On a floor scrubber's squeegee, one top piece ties everything together and closes the suction chamber from above. Take the centre of the rear blade's arc as datum. The rear wall, blade and band reach a radius of 530 mm over 49° each side. The front ones curve about a point 316 mm further ahead, with their front face at 791 mm radius. Behind the datum lie two M8 clamping knobs at 486 mm, 139 mm each side; two M8 guide rollers at 332 mm, 370 mm each side; a 40 mm suction tube with a 37 mm bore at 502 mm, on the centreline; and two wheel arms at 476 to 500 mm, 260 to 265 mm each side. The squeegee weighs 9 kg and meets obstacles at 0.8 m/s, about 3 J. It stays wet with alkaline cleaner. 300 a year.

All the joints lie at one level, so this is a flat 5 mm plate of stainless 304, laser-cut and passivated after welding. It needs no paint that blades and grit would scrape off.

The rear edge follows the arc at 531 mm, just past the band. The front edge follows the other arc at 789 mm, just past the front layers. That makes the plate 58 mm deep in the middle, where it covers the chamber, and narrows it to a 25 mm band towards the ends.

Two kinds of fitting fall outside this crescent and get their own metal: 32 mm round ears for the end rollers, and an ear on each side for the wheel arms.

The four M8 holes are tapped before welding. As 5 mm gives only four turns of thread, a nut is welded on at each, held in line by a screw. The suction hole is 37 mm, flush with the tube's bore, so no step catches dirt.

The model, in build123d:

```python
"""Beam plate. The origin is on the floor, 238 behind the centre of the rear blade's arc; y points ahead and z up."""

import math
from build123d import *

UP = (0, 0, 1)
RIGHT = (1, 0, 0)
SIDES = (1, -1)
BASE = (Align.CENTER, Align.CENTER, Align.MIN)
CUT = Mode.SUBTRACT


def at(point, way=UP, across=None):
    """A place whose z points along way."""
    return Plane(origin=point, x_dir=across, z_dir=way).location


def flip(v, side=-1):
    """A point or direction of the right side, on the given side."""
    return (side * v[0], *v[1:])


def both(point, way=UP, across=None):
    """A place on the right side and its twin on the left."""
    return [at(flip(point, s), flip(way, s), across and flip(across, s)) for s in SIDES]


def lift(places, height):
    return [p * Pos(0, 0, height) for p in places]


def run(corners, shift=0.0, closed=False):
    """Lines and arcs through corners (x, y, radius), shifted to their left."""
    points = [Vector(*c[:2]) for c in corners]
    ways = [(b - a).normalized() for a, b in zip(points, points[1:] + points[:1])]
    left = lambda w: Vector(-w.Y, w.X)
    marks = []
    for k, (point, corner) in enumerate(zip(points, corners)):
        a, b = ways[k - 1], ways[k]
        if not closed and k in (0, len(points) - 1):
            marks.append([point + left(a if k else b) * shift])
            continue
        turn = math.atan2(a.cross(b).Z, a.dot(b))
        tip = point + (left(a) + left(b)) * (shift / (1 + a.dot(b)))
        radius = corner[2] - math.copysign(1, turn) * shift if len(corner) > 2 and corner[2] else 0
        back, sag = radius * math.tan(abs(turn) / 2), radius * (1 / math.cos(turn / 2) - 1)
        marks.append([tip - a * back, tip + (b - a).normalized() * sag, tip + b * back] if radius > 0.01 else [tip])
    edges = []
    for k, mark in enumerate(marks):
        after = marks[(k + 1) % len(marks)][0]
        if len(mark) == 3:
            edges.append(Edge.make_three_point_arc(*mark))
        if (closed or k < len(marks) - 1) and (after - mark[-1]).length > 1e-4:
            edges.append(Edge.make_line(mark[-1], after))
    return edges


def outline(corners, inset=0.0, plane=Plane.XY):
    """The face inside corners (x, y, radius), drawn smaller all round by inset."""
    if sum(a[0] * b[1] - a[1] * b[0] for a, b in zip(corners, [*corners[1:], corners[0]])) < 0:
        corners = corners[::-1]
    return plane * Face(Wire(run(corners, inset, True)))


def level(z):
    return Plane.XY.offset(z)


def holes(places, diameter, depth, above=0.0):
    """Holes down from the places, in the piece that is being built."""
    with Locations(*lift(places, -depth)):
        Cylinder(diameter / 2, depth + above, align=BASE, mode=Mode.SUBTRACT)


def rod(diameter, z0, z1, place=Location(), mode=Mode.ADD):
    """A cylinder along the z of a place, in the piece that is being built."""
    with Locations(place * Pos(0, 0, (z0 + z1) / 2)):
        Cylinder(diameter / 2, abs(z1 - z0), mode=mode)


def pad(corners, plane, amount, mode=Mode.ADD):
    """An extrusion along a plane's normal, in the piece that is being built."""
    extrude(outline(corners, plane=plane), amount, dir=plane.z_dir, mode=mode)


PLATE_T = 5
BEAM_Z = 59  # underside of the beam's top plate
REAR_ARC, FRONT_Y = (238, 49), 554  # y of the centres; half angle. The front blade ends on the rear wall, and so shuts the suction chamber
REAR_LAYERS, FRONT_LAYERS = (520, 524, 528, 530), (800, 796, 793, 791)  # radii of wall, blade and strap
BEAM_TOP = BEAM_Z + PLATE_T
PORT = Pos(0, -264, BEAM_TOP)
PORT_D = 40
KNOBS = both((139, -248, BEAM_TOP), UP, RIGHT)
END_ROLLERS = both((370, -94, BEAM_TOP))
TAIL_X = 260


def arc_band(centre, start, end, r0, r1):
    """A part of a ring behind its centre, between two angles."""
    ends = [[(Pos(0, centre) * Rot(0, 0, a) * Pos(0, -r)).position for a in (start, (start + end) / 2, end)] for r in (r0, r1)]
    return Face(Wire([*(Edge.make_three_point_arc(*e) for e in ends), *(Edge.make_line(ends[0][k], ends[1][k]) for k in (0, 2))]))


def rear_arc(start=-REAR_ARC[1], end=REAR_ARC[1]):
    return REAR_ARC[0], start, end


BEAM_TAPS = [(KNOBS + END_ROLLERS, 8)]

arc, edge = rear_arc(-REAR_ARC[1] - 0.4, REAR_ARC[1] + 0.4), REAR_LAYERS[3] + 1
with BuildSketch(level(BEAM_Z)) as shape:
    add(arc_band(*arc, edge - 80, edge))
    with Locations((0, FRONT_Y)):
        Circle(FRONT_LAYERS[3] - 2, mode=CUT)
    add(arc_band(*arc, edge - 25, edge))
with BuildPart() as piece:
    extrude(shape.sketch, PLATE_T, dir=UP)
    for s, roller in zip(SIDES, END_ROLLERS):
        rod(32, -PLATE_T, 0, roller)
        pad([(s * x, y, r) for x, y, r in ((190, -250, 0), (TAIL_X + 12, -264, 6), (TAIL_X + 16, -208, 0))], level(BEAM_Z), PLATE_T)  # ear for the tail arm
    holes([PORT], PORT_D - 3, PLATE_T)
    holes(*BEAM_TAPS[0], PLATE_T)

result = piece.part
```
